When a levitated shaft loses power, it lands in a pair of ball bearings. This part keeps the pair in its housing. Datum: the housing's top face, and the shaft's axis.
- Bearings: 28 mm outside; the outer ring's inner edge is at 23.7 mm and its face stands 0.2 mm above the housing. The inner ring must stay free.
- Housing: three M3 threads on a 37 mm circle, at 30°, 150° and 270°.
- A 19 mm shaft passes through.
- A 34 mm collar spins 4 mm above the datum and can drop 0.2 mm.
- Cable bundles up to 6 mm thick pass at radius 27.5.
- The shaft may push the bearings up with 220 N.
- Dry nitrogen, no lubricant. 500 a year.

There are only 4 mm between the housing and a spinning collar, so this is a flat ring, 3 mm thick, with countersunk screws. Resting on the bearing's 0.2 mm of stand-out, its top lies at 3.2 mm. That leaves 0.8 mm to the collar, and 0.6 after a drop.

The bore is 24 mm: just outside the inner edge of the outer ring, so it presses on that ring alone, over a band 2 mm wide. The 19 mm shaft passes with 2.5 mm to spare. Because the bearing stands proud, the screws clamp it rather than the housing.

The outside is 46 mm, which gives the screw holes a rim and stays clear of the cables, whose inner edge is at radius 24.5. A 220 N push is 73 N a screw. Turned from 304 bar and drilled; stainless needs no coating here.

CAD program (CadQuery, mm):

```python
"""Lower retainer. z = 0 is its underside, 0.2 mm above the housing's top face."""

import cadquery as cq

CLEAR = {3: 3.4, 4: 4.5, 5: 5.5, 6: 6.6, 10: 12}
LOWER_BEARING = (15, 28, 7)
RETAINER_T = 3
COUNTERSINK = 6.72
LOWER_RETAINER_SCREWS = (18.5, 3, 30)  # a circle of holes: radius, count, start

bearing = LOWER_BEARING
radius, count, start = LOWER_RETAINER_SCREWS

ring = (  # bears on the outer ring only
    cq.Workplane("XY")
    .circle(radius + 4.5)
    .circle(bearing[1] / 2 - 2)
    .extrude(RETAINER_T)
    .faces(">Z")
    .workplane(origin=(0, 0, 0))
    .polarArray(radius, start, 360, count)
    .cskHole(CLEAR[3], COUNTERSINK, 90)
)

result = ring
```
